We need a closing board for the rear of a table's drawer case, 150 a year. It also stops the drawers: their side pieces run into its inner face, 156 mm behind the table's middle, when somebody pushes a full 3 kg drawer home hard. They strike 71 and 305 mm either side of centre.

The end panels' inner faces are 628 apart. Each has a mortise 8.2 wide by 60.2 high and 17.5 deep, centred 162 behind the middle and 44 below the top's underside. A 3 mm drill clears its corners and reaches 0.5 past its sides. The panels' grain runs front to back, so their height changes with the seasons.

Two upright boards, 16 thick, centred 54 either side, end 160 behind the middle. They reach from the top's underside to 88 below it and need holding upright. The top overhangs to 176 behind the middle.

A drawer's two sides strike about 9 mm from an end panel and 9 mm from an upright board. The end panel's mortise takes the outer blow. The upright boards stand in front of the board, so the inner blow pushes it off them, and only glue on their end grain holds it there. A thin board is enough even if that glue lets go: 3 kg at 1 m/s bring 1.5 J, and if the inner side passes on all of it, the board springs between the end panels with some 300 N. That bends the 8 mm left at the housing with 44 Nm, or 47 N/mm², about half of what oak bears. So the board is oak 12 mm thick, with its inner face at 156 and the tenons on its centre line.

It is 88 high, the same as the upright boards, and closes the case from the top down. Its grain runs lengthwise, so its height swells along with the panels' and the glued joints are not strained.

The tenons are 8 x 60 x 16 mm. Their 2 mm side shoulders still cover the mortises' drilled corners. Each upright board drops into a housing 16.2 wide and 4 deep over the full height, which leaves 8 mm behind it.

The board is sawn from planed stock, then tenoned and housed by router.

The part in FreeCAD (millimetres):

```python
"""Back. Lies flat with its middle on the origin, the inner face up and the upper edge toward +y. The bearers are the upright boards."""

import FreeCAD as App
import Part
from FreeCAD import Vector

WIDTH = 770
FIT = 0.2  # room for glue in mortises and housings
POST = 47
CASE_H = 88
PANEL_T = 24
BACK_T, BACK_TENON = 12, (8, 60, 16)
BEARER_T = 16
BEARER_X = 54
HOUSING = 4  # depth of the bearers in the back
SPAN = WIDTH - 2 * POST
INSIDE = SPAN - 2 * PANEL_T


def tenoned(length, wide, thick, tenon):
    """A bar along x, lying flat, with a tenon at each end."""
    full = length + 2 * tenon[2]
    bar = Part.makeBox(length, wide, thick, Vector(-length / 2, -wide / 2, -thick / 2))
    tongue = Part.makeBox(
        full, tenon[1], tenon[0], Vector(-full / 2, -tenon[1] / 2, -tenon[0] / 2)
    )
    return bar.fuse(tongue).removeSplitter()


housings = [
    Part.makeBox(
        BEARER_T + FIT,
        CASE_H,
        HOUSING,
        Vector(x - (BEARER_T + FIT) / 2, -CASE_H / 2, BACK_T / 2 - HOUSING),
    )
    for x in (-BEARER_X, BEARER_X)
]

back = tenoned(INSIDE, CASE_H, BACK_T, BACK_TENON).cut(housings).removeSplitter()

result = back
Part.show(result)
```
